Front plate for a panel-mounted flow controller: it closes the case, carries the display board and backs a clear sealing film. From the centre of its front face, x right, y up: the case recess is 45.8 mm square, 1 deep, then 42.8 square; windows 7 wide and 2 long start 12 deep in the right wall at y 10 and the left at y -10. The board is 41.8 square, 1.2 thick, front 4.9 deep, notched opposite those windows and to y ±20.05 at x ±10.5. Displays 36.8 x 14.6 at (1.5, 12) and 30 x 11.8 at (4.9, -1.4) end 0.1 deep. Seven lamps stand 5.25 apart, centred, at y -9.2. Switch stems, 2.5 across, stand at x ±5.25 and ±15.75, y -17, and at (-15.75, -4.3); the film must flex over 9.6 mm round each, under 8 N. Indoors, 0 to 50 °C. We build 5,000 a year.

One piece has to hold a board, pass light and key strokes, and lock into the case. I mould it in flame-retardant PC-ABS, which can flex at the catches.

A 45.6 mm lip, 1 mm thick, lands on the recess floor and takes the finger's push. A 1.1 mm wall runs back to within 0.05 mm of the board, and four clips hook its back by 0.5 mm. Openings in the face above the hooks let the mould form them without slides; the film covers these.

Two arms reach 8.8 mm past the wall, so that they can bend aside while their 0.9 mm barbs travel to the case windows.

The displays stand only 0.2 mm apart, which leaves no room for a bar, so they share one opening with 0.15 mm of clearance. Each lamp shines through a 1.6 mm hole in its own short tube. Wells 9.6 mm wide and 0.2 mm deep free the film round the keys.

The model, in FreeCAD:

```python
"""Bezel. Front plate."""

import math

import FreeCAD as App
import Part
from FreeCAD import Vector

DRAFT = 0.5
FRONT = 63
SNAP_Y, SNAP_Z, SNAP_WIDE = 10, 50.8, 6
FACE = 45.6
LIP = 1
PLATE = 1.4
RIM = 42.6
BEZEL_Z = FRONT - 0.2
KEY_PITCH = 10.5
EMBOSS = 0.2
KEY_GAP = 0.1
SWITCH_H = 5
KEY_WELL = (9.6, 0.2)
KEYS = [(KEY_PITCH * (k - 1.5), -17) for k in range(4)] + [(-1.5 * KEY_PITCH, -4.3)]
LAMPS = [(KEY_PITCH / 2 * (k - 3), -9.2) for k in range(7)]
UPPER = dict(at=(1.5, 12), size=(36.8, 14.6), pitch=9.2, high=11.8)
LOWER = dict(at=(4.9, -1.4), size=(30, 11.8), pitch=7.35, high=9.5)
CLIP_X, CLIP_WIDE, CLIP_IN, BARB, SNAP_PLAY = KEY_PITCH, 4, 20.2, 0.7, 0.05
PCB = 1.2
DISPLAY_Z = BEZEL_Z + EMBOSS - KEY_GAP - SWITCH_H  # the display board's front


def rectangle(x, y, width, height, z, radius=0):
    """A rectangular outline centred on x, y, with its corners rounded if there is a radius."""
    a, b = width / 2 - radius, height / 2 - radius
    corners = [Vector(x + i * a, y + j * b, z) for i, j in ((1, 1), (-1, 1), (-1, -1), (1, -1))]
    if not radius:
        return Part.makePolygon(corners + corners[:1])
    arcs = [Part.makeCircle(radius, c, Vector(0, 0, 1), 90 * k, 90 * k + 90) for k, c in enumerate(corners)]
    edges = []
    for k, arc in enumerate(arcs):
        following = arcs[(k + 1) % 4]
        edges += [arc, Part.makeLine(arc.Vertexes[-1].Point, following.Vertexes[0].Point)]
    return Part.Wire(edges)


def drafted(x, y, width, height, z, amount, draft=DRAFT, radius=0):
    """A rectangular block from z to z + amount, narrowing on the way by the draft angle."""
    inset = abs(amount) * math.tan(math.radians(draft))
    start = rectangle(x, y, width, height, z, radius)
    end = rectangle(x, y, width - 2 * inset, height - 2 * inset, z + amount, radius - inset if radius else 0)
    return Part.makeLoft([start, end], True, True)


def hook_gaps(amount):
    """Room for the bezel's clips, in its rim."""
    return [
        drafted(x, y, CLIP_WIDE + 2.4, 2, -PLATE, amount, -DRAFT, 0.5)
        for x in (-CLIP_X, CLIP_X)
        for y in (-CLIP_IN - 0.85, CLIP_IN + 0.85)
    ]


def make_face_recesses():
    """The bezel's key wells, and the windows through which the mould reaches its clips' barbs."""
    windows = [
        drafted(x, y, CLIP_WIDE + 0.2, 1.2, DISPLAY_Z - PCB - BEZEL_Z, BEZEL_Z + PCB - DISPLAY_Z, -DRAFT)
        for x in (-CLIP_X, CLIP_X)
        for y in (-CLIP_IN + 0.6, CLIP_IN - 0.6)
    ]
    wells = [Part.makeCylinder(KEY_WELL[0] / 2, KEY_WELL[1], Vector(x, y, -KEY_WELL[1])) for x, y in KEYS]
    return windows + wells


board, catch, back = DISPLAY_Z - BEZEL_Z, SNAP_Z - SNAP_PLAY - BEZEL_Z, -PLATE

# clips, with a chamfer on the tip of each barb
hooks = []
clip_deep = RIM / 2 - CLIP_IN + BARB
clip_tip = board - PCB - 1.6
for x in (-CLIP_X, CLIP_X):
    clip = drafted(x, RIM / 2 - clip_deep / 2, CLIP_WIDE, clip_deep, back, clip_tip - back)
    tip = [
        e
        for e in clip.Edges
        if abs(e.CenterOfMass.z - clip_tip) < 0.001 and e.CenterOfMass.y < RIM / 2 - clip_deep + 0.1
    ]
    hooks.append(clip.makeChamfer(0.9, tip))

# catch of the snap
barb_wide = SNAP_WIDE - 0.4
profile = [(-0.2, 0), (-0.2, -1.6), (0, -1.6), (0.9, -0.3), (0.9, 0), (-0.2, 0)]
points = [Vector(RIM / 2 + x, SNAP_Y - barb_wide / 2, catch + z) for x, z in profile]
hooks.append(Part.Face(Part.makePolygon(points)).extrude(Vector(0, barb_wide, 0)))
hooks += [h.rotated(Vector(0, 0, 0), Vector(0, 0, 1), 180) for h in hooks]

# rim wall, as deep as the snaps, then cut back between them
snap_tip = catch - 1.6
rim_end = board + SNAP_PLAY
wall = drafted(0, 0, RIM, RIM, back, snap_tip - back, radius=1)
wall = wall.cut(drafted(0, 0, 2 * CLIP_IN, 2 * CLIP_IN, back, snap_tip - back, -DRAFT))
snaps = [drafted(s * RIM / 2, s * SNAP_Y, 4, SNAP_WIDE, back, snap_tip - back) for s in (1, -1)]
waste = Part.makeBox(FACE, FACE, rim_end - snap_tip, Vector(-FACE / 2, -FACE / 2, snap_tip))
wall = wall.cut(waste.cut(snaps)).cut(hook_gaps(rim_end - back))

# plate
face = Part.Face(rectangle(0, 0, FACE, FACE, 0, 0.6)).extrude(Vector(0, 0, -LIP))
rim = Part.Face(rectangle(0, 0, RIM, RIM, 0, 1)).extrude(Vector(0, 0, -PLATE))
bezel = face.fuse(rim).removeSplitter()
bezel = bezel.multiFuse([wall] + hooks).removeSplitter()
bezel = bezel.cut(make_face_recesses())
bezel = bezel.multiFuse([Part.makeCylinder(1.7, 1.6, Vector(x, y, back - 1.6)) for x, y in LAMPS])

# openings for the displays, keys and lamps
openings = []
for display in (UPPER, LOWER):
    x, y = display["at"]
    width, height = [s + 0.3 for s in display["size"]]
    openings.append(Part.makeBox(width, height, -board, Vector(x - width / 2, y - height / 2, board)))
openings += [Part.makeCylinder(1.7, -board, Vector(x, y, board)) for x, y in KEYS]
openings += [Part.makeCylinder(0.8, -board, Vector(x, y, board)) for x, y in LAMPS]

result = bezel.cut(openings).removeSplitter()
Part.show(result)
```
